Under the body of a glue jet valve, this part carries the nozzle and leads the glue to it. Heights are from the body's underside, positions from the needle's axis.

- Body: 29 mm wide; recess 10.1 mm across and 2.2 deep round a 6 mm glue chamber. An O-ring 7 x 1.5 in the recess is to be squeezed to 1.2 mm.
- A 4 mm needle runs down the axis into the nozzle.
- Nozzle: thread M8 x 0.75, 5 mm long; shoulder at -16; its 7 mm nose ends 7.2 mm above the shoulder, against an O-ring 5 x 1 to be squeezed to 0.8 mm.
- Heater ring: bore 13 mm, 44 mm across, from -16 to -9.
- M3 x 35 screws go up through the body at (4, -8.7) and (-4, 8.7), into threads that start at +22.
- The needle strikes the nozzle with 52 N; glue at 2 bar, up to 80 °C; solvents.
- 1,200 a year.

Nearly every interface is round and on one axis, so the seat is turned from bar; only the two screw holes are drilled off it. Stainless 303 stands glue and solvent and turns freely.

A spigot 10 mm across and 1 mm high enters the body's recess. It centres the seat and leaves exactly 1.2 mm for the upper O-ring. Below, the nozzle's socket is 8 mm deep, so the 7.2 mm nose leaves 0.8 mm for the lower one. Both joints close metal to metal, and the squeeze does not depend on torque.

The bore is 5 mm, which gives the glue a 0.5 mm ring round the needle.

The flange is 27 mm across and 9 mm thick. Its screw heads are sunk 3 mm, flush with the face on which the heater ring lies. A 12.95 mm neck, 7 mm long, fills the ring's bore and takes heat to the nozzle. The screws carry the needle's 52 N and 16 N of glue pressure (80 mm² × 0.2 MPa).

CAD program (FreeCAD, mm):

```python
"""Valve seat."""

import FreeCAD as App
import Part
from FreeCAD import Vector

DOWN = Vector(0, 0, -1)
SIDES = (-1, 1)
CLEARANCE = {3: 3.4, 4: 4.5, 5: 5.5, 6: 6.6}
COUNTERBORE = {3: 6, 4: 8, 5: 9.5, 6: 11}
LEAD_IN = 0.4
SMALL_BORE = 5
SEAT_D, SEAT_T, SEAT_SPIGOT, SEAT_NECK = 27, 9, 10, 13
SEAT_SCREWS = [(s * 4, -s * 8.7) for s in SIDES]
HEATER_T = 7
NOZZLE_THREAD = 8
FINE_CORE = 7.2
NOZZLE_L = 5
NOZZLE_Z, NOZZLE_SOCKET = -SEAT_T - HEATER_T, 8


def at_z(z, points):
    return [(x, y, z) for x, y in points]


def drilled(shape, points, way, d, depth):
    """Holes from points on a face that looks the given way."""
    for p in points:
        shape = shape.cut(Part.makeCylinder(d / 2, depth, Vector(*p), way * -1))
    return shape


def counterbored(shape, points, way, d, depth, sink):
    shape = drilled(shape, points, way, CLEARANCE[d], depth)
    return drilled(shape, points, way, COUNTERBORE[d], sink)


def turned(profile):
    """A profile of radii and heights, revolved about z."""
    points = [Vector(r, 0, z) for r, z in profile]
    face = Part.Face(Part.makePolygon(points + points[:1]))
    return face.revolve(Vector(0, 0, 0), Vector(0, 0, 1), 360)


bore, spigot, rim, neck = SMALL_BORE / 2, SEAT_SPIGOT / 2, SEAT_D / 2, (SEAT_NECK - 0.05) / 2
seat = turned([
    (bore, 1),
    (spigot - 0.3, 1),
    (spigot, 0.7),
    (spigot, 0),
    (rim, 0),
    (rim, LEAD_IN - SEAT_T),
    (rim - LEAD_IN, -SEAT_T),
    (neck, -SEAT_T),
    (neck, NOZZLE_Z + LEAD_IN),
    (neck - LEAD_IN, NOZZLE_Z),
    (bore, NOZZLE_Z),
])
seat = drilled(seat, [(0, 0, NOZZLE_Z)], DOWN, FINE_CORE, NOZZLE_SOCKET)
seat = drilled(seat, [(0, 0, NOZZLE_Z)], DOWN, NOZZLE_THREAD, NOZZLE_L + 1)
seat = counterbored(seat, at_z(-SEAT_T, SEAT_SCREWS), DOWN, 3, SEAT_T, 3)

result = seat.removeSplitter()
Part.show(result)
```
